At the rear of a track's side frame, an upright joins the top rail to a sloping brace, and an M10 screw that tensions the track bears on its rear face. Taking the crossing of the centre lines of top rail and upright as datum, the rail leaves at 90°, the screw crosses horizontally, along the vehicle, 152 mm below, and the brace begins 180 mm below, turning 65° from the upright. Rail and brace are 20 mm square tube with 1.2 mm walls. When the vehicle pulls hardest the screw may load the post with 1,460 N; it stands in mud and salt spray, and 60 are used each year.

Mitred joints close cleanly only between equal sections, so the post is the same 20 x 20 x 1.2 mm tube in S235, sawn to length and coated after welding. Half the turn at each end gives the cuts: 45° at the rail and 32.5° at the brace.

The screw passes through both walls in an 11 mm hole, so its head bears on the rear face and the pull goes straight into the post. Taken as a beam held at both corners, it sees 1,460 x 152 x 28 / 180 = 34.5 N m at the hole. The hole takes metal from just the two walls that bend most. What remains carries about 125 MPa, roughly half the yield of S235, without counting any help from the plate welded beside it. A thicker wall is not needed.

The part in CadQuery (millimetres):

```python
"""Idler post, lying along x: the origin is the crossing of its centre line with the top rail's, x runs down and y to the rear."""

import math
import cadquery as cq

CLEAR = {3: 3.4, 4: 4.5, 5: 5.5, 6: 6.6, 8: 9, 10: 11}  # ISO 273 medium clearance holes
deck_z = 360
tube = 20
tube_wall = 1.2
tube_r = 2
post_l = 180
brace_angle = 25
knee_mitre = (90 - brace_angle) / 2
frame_top = deck_z - tube / 2
drive_z = 198

start, end = -45, knee_mitre
a, b = (tube * math.tan(math.radians(mitre)) for mitre in (start, end))


def rounded_bar(width, r):
    """Square bar with rounded corners, longer than the post at both ends."""
    return (
        cq.Workplane("YZ", origin=(-tube, 0, 0))
        .rect(width, width)
        .extrude(post_l + 2 * tube)
        .edges("|X")
        .fillet(r)
    )


mitred = (
    cq.Workplane("XY")
    .polyline([(-a, -tube), (post_l - b, -tube), (post_l + b, tube), (a, tube)])
    .close()
    .extrude(tube, both=True)
)
axle_hole = (
    cq.Workplane("XZ", origin=(frame_top - drive_z, tube / 2, 0))
    .circle(CLEAR[10] / 2)
    .extrude(tube)
)

result = (
    rounded_bar(tube, tube_r)
    .cut(rounded_bar(tube - 2 * tube_wall, tube_r - tube_wall))
    .intersect(mitred)
    .cut(axle_hole)
)
```
